- Pushes on the loose piston inside one barrel of a glue cartridge. Two per machine, 600 a year.
- The cartridge's bore is 19 mm. The pad enters it from above and travels 89 mm down, without rubbing.
- Above it is a steel plunger, 6 mm across, with a flat end 5.6 mm wide and an M3 thread 6 mm deep on its axis.
- The face toward the cartridge's piston must have nothing standing proud.
- When drawn back, the pad rests in a pocket with 6.5 mm of height above the cartridge.
- Load: 280 N of thrust, and a light pull on the way back.
- It meets only unmixed glue, if a cartridge leaks.

This is a disc turned from 6061 bar, 18.4 mm across. It covers nearly all of the soft cartridge piston, so the piston cannot tip, and it leaves 0.3 mm all round in the 19 mm bore. A 1 mm bevel on the lower edge finds the bore when a cartridge sits slightly off centre. The upper edge has 0.5 mm, for the way back out.

At 5 mm thick it keeps 1.5 mm free in its pocket. One countersunk M3 screw from below holds it, with the head flush, and a 10 mm screw still has 5 mm in the plunger.

The thrust does not pass through the screw. The plunger's end presses on a ring between 3.4 and 5.6 mm: 280 N on 15.5 mm² is 18 MPa, which this alloy bears easily.

The model, in build123d:

```python
"""Plunger pad."""

import math
from collections import namedtuple
from build123d import *

CLEARANCE = {3: 3.4, 4: 4.5, 5: 5.5, 6: 6.6, 8: 9}
COUNTERBORE = {3: (6.5, 3.2), 4: (8, 4.4), 5: (9.5, 5.2)}
DRILL_POINT, LEAD_IN = 140, 0.4
WAYS = {"+X": (1, 0, 0), "-X": (-1, 0, 0), "+Y": (0, 1, 0), "-Y": (0, -1, 0), "+Z": (0, 0, 1), "-Z": (0, 0, -1)}
Holes = namedtuple("Holes", "face level points d depth blind reamed tap counterbore countersink", defaults=(False, False, None, None, None))


def clear(face, level, points, m, depth, head=None):
    """Clearance holes for screws whose heads stand proud, or lie "bored" or "sunk"."""
    return Holes(face, level, points, CLEARANCE[m], depth, counterbore=COUNTERBORE[m] if head == "bored" else None, countersink=2.24 * m if head == "sunk" else None)


def spots(face, level, points):
    """A place for each point of a face, with z out of that face."""
    k = "XYZ".index(face[1])
    return [Plane((*p[:k], level, *p[k:]), x_dir=WAYS["+Y" if k == 0 else "+X"], z_dir=WAYS[face]).location for p in points]


PAD_D = 18.4
PAD_T = 5
PAD_OUT = [(PAD_D - 2, 0), (PAD_D, 1), (PAD_D, PAD_T - 0.5), (PAD_D - 1, PAD_T)]
PAD_HOLES = dict(screw=clear("-Z", 0, [(0, 0)], 3, PAD_T, "sunk"))


def rod(d, z0, z1, mode=Mode.ADD):
    with Locations((0, 0, (z0 + z1) / 2)):
        Cylinder(d / 2, abs(z1 - z0), mode=mode)


def outline(points, plane=Plane.XY, radius=0):
    with BuildSketch(plane) as sketch:
        with BuildLine():
            Polyline(*points, close=True)
        make_face()
        if radius:
            fillet(sketch.vertices(), radius)
    return sketch.sketch


def turned(profile, mode=Mode.ADD):
    revolve(outline([(0, profile[0][1]), *((d / 2, z) for d, z in profile), (0, profile[-1][1])], Plane.XZ), Axis.Z, mode=mode)


def drill(holes):
    for h in holes.values():
        with Locations(*spots(*h[:3])):
            if h.depth:
                rod(h.d, -h.depth, 0, Mode.SUBTRACT)
            if h.blind:
                with Locations((0, 0, -h.depth)):
                    Cone(0, h.d / 2, h.d / 2 / math.tan(math.radians(DRILL_POINT / 2)), align=(Align.CENTER, Align.CENTER, Align.MAX), mode=Mode.SUBTRACT)
            if h.tap:
                rod(h.tap[0], -h.tap[2], 0, Mode.SUBTRACT)
            if h.counterbore:
                rod(h.counterbore[0], -h.counterbore[1], 0, Mode.SUBTRACT)
            if mouth := h.countersink or h.reamed and (h.counterbore or [h.d])[0] + 2 * LEAD_IN:
                Cone(0, mouth / 2, mouth / 2, align=(Align.CENTER, Align.CENTER, Align.MAX), mode=Mode.SUBTRACT)


with BuildPart() as pad:
    turned(PAD_OUT)
    drill(PAD_HOLES)

result = pad.part
```
